Two ball bushes on upright bars guide a laboratory lift, and this part, 4,000 a year, joins them to its housing. From the left bar's axis (x right, y forward, z up from the underside of the bushes' upper circlips), the 32 mm bushes stand at x = 0 and 52, with 58 mm between circlips, and a 15 mm gas spring pushes up with 222 N on a 6 mm cross pin at (50, 32, -8), below a 20 mm bump stop. The housing's bosses at y = 47 have M5 threads at x = 26 and 77, z = -8.75 and -48.75, and 5 mm dowels at (26, -28.75) and (63, -8.75); an M5 sheave screw at (76.5, -28.75) takes 304 N down from a rope at y = 35, a limit switch has M2 screws at x = -5.75 and 3.75, z = -3, and a hand may put 150 N on a grip at y = 197.

Bushes, gas spring and housing face all run parallel to the bars, so one extruded section in 6063-T6 can hold them. It is sawn to 57.5 mm, which fits between the circlips with 0.5 mm of play.

The bush bores come out of the die 31.2 mm wide and are then bored to 32 mm, which makes them round, parallel and 52 mm apart. Each has 4 mm of wall. Two webs about 7 mm wide join them to a 7 mm front plate that takes the screws, dowels, sheave and switch. A 4 mm hole beside the sheave is for a pin that keeps slack rope in the groove.

The gas spring's end enters a 16.5 mm bore in a 22 mm boss, cross-drilled for its pin. The boss's rim also meets the bump stop. Here the section is weakest, with 12.5 mm of metal across: the hand's 150 x 165 = 24,750 N mm gives about 24,750 / 6,150 = 4 MPa, pin hole deducted.

The model, in CadQuery:

```python
"""Carriage.

The left bar's axis is at x = -50, y = 54. The solid's z is 0 at its lower end and 57.5 at the underside of the
upper circlips; the heights in the constants count from the bench, with the lift raised.
"""

from math import cos, radians, sin
import cadquery as cq

BAR_Y = 54
BARS = [(-50, BAR_Y), (2, BAR_Y)]
BUSH_D = 32
CARRIAGE_BOTTOM, CARRIAGE_L, CARRIAGE_BACK, CARRIAGE_FRONT = 339.5, 57.5, 94, 101
CARRIAGE_TOP, CARRIAGE_MID = CARRIAGE_BOTTOM + CARRIAGE_L, CARRIAGE_BOTTOM + CARRIAGE_L / 2
CARRIAGE_SCREWS = [(x, CARRIAGE_MID + dz) for x in (-24, 27) for dz in (-20, 20)]
CARRIAGE_DOWELS = [(-24, CARRIAGE_MID), (13, CARRIAGE_MID + 20)]
STRUT = (0, 86)
STRUT_BOSS = 22
STRUT_HIGH = 389
LIMIT = (-51, CARRIAGE_TOP - 3)
LIMIT_PITCH = 9.5
LIMIT_SCREWS = [(LIMIT[0] + i * LIMIT_PITCH / 2, LIMIT[1]) for i in (-1, 1)]
WINCH_X = 46
DRUM_R = 7.5
SHEAVE_R = 12
SHEAVE_X, GUARD_R, GUARD_ANGLE = WINCH_X - DRUM_R - SHEAVE_R, 16, 120
GUARD = (SHEAVE_X + GUARD_R * cos(radians(GUARD_ANGLE)), CARRIAGE_MID + GUARD_R * sin(radians(GUARD_ANGLE)))  # a pin keeps slack rope in the groove


def on_carriage(place):
    return place[0], place[1] - CARRIAGE_BOTTOM


(x0, y), (x1, _) = BARS

# plate with its webs, bush housings and strut boss
carriage = (
    cq.Workplane("XY")
    .polyline([
        (x0 + 2, y), (x0 + 9, y), (-32, CARRIAGE_BACK), (x1 - 3.5, CARRIAGE_BACK), (x1 - 3.5, y), (x1 + 3.5, y), (x1 + 3.5, CARRIAGE_BACK),
        (33.5, CARRIAGE_BACK), (33.5, CARRIAGE_FRONT), (LIMIT[0] - 8, CARRIAGE_FRONT), (LIMIT[0] - 8, CARRIAGE_BACK), (-39, CARRIAGE_BACK),
    ])
    .close()
    .extrude(CARRIAGE_L)
    .pushPoints(BARS)
    .circle(BUSH_D / 2 + 4)
    .extrude(CARRIAGE_L)
    .pushPoints([STRUT])
    .circle(STRUT_BOSS / 2)
    .extrude(CARRIAGE_L)
)

# every upright corner, but not the seams of the round housings
carriage = (
    carriage.edges("|Z")
    .filter(lambda e: min(abs(e.Center().y - BAR_Y), abs(e.Center().y - STRUT[1])) > 0.01)
    .fillet(0.8)
)

# bores for the bushes and the strut
carriage = (
    carriage.pushPoints(BARS)
    .circle(BUSH_D / 2)
    .cutBlind(CARRIAGE_L)
    .pushPoints([STRUT])
    .circle(8.25)
    .cutBlind(CARRIAGE_L)
)

# holes through the plate, from the front
carriage = (
    carriage.copyWorkplane(cq.Workplane("XZ", origin=(0, CARRIAGE_FRONT, 0)))
    .pushPoints([on_carriage(p) for p in CARRIAGE_SCREWS])
    .circle(5.5 / 2)
    .cutBlind(8)
    .pushPoints([on_carriage(p) for p in CARRIAGE_DOWELS])
    .circle(5 / 2)
    .cutBlind(8)
    .pushPoints([on_carriage(p) for p in LIMIT_SCREWS])
    .circle(2.2 / 2)
    .cutBlind(7.5)
    .pushPoints([on_carriage(GUARD)])
    .circle(4 / 2)
    .cutBlind(8)
    .pushPoints([on_carriage((SHEAVE_X, CARRIAGE_MID))])  # M5 thread
    .circle(5 / 2)
    .cutBlind(9)
)

# cross hole through the strut boss
carriage = (
    carriage.copyWorkplane(cq.Workplane("YZ", origin=(STRUT[0] + STRUT_BOSS / 2, STRUT[1], STRUT_HIGH - CARRIAGE_BOTTOM)))
    .circle(6 / 2)
    .cutBlind(-(STRUT_BOSS + 1))
)

result = carriage
```
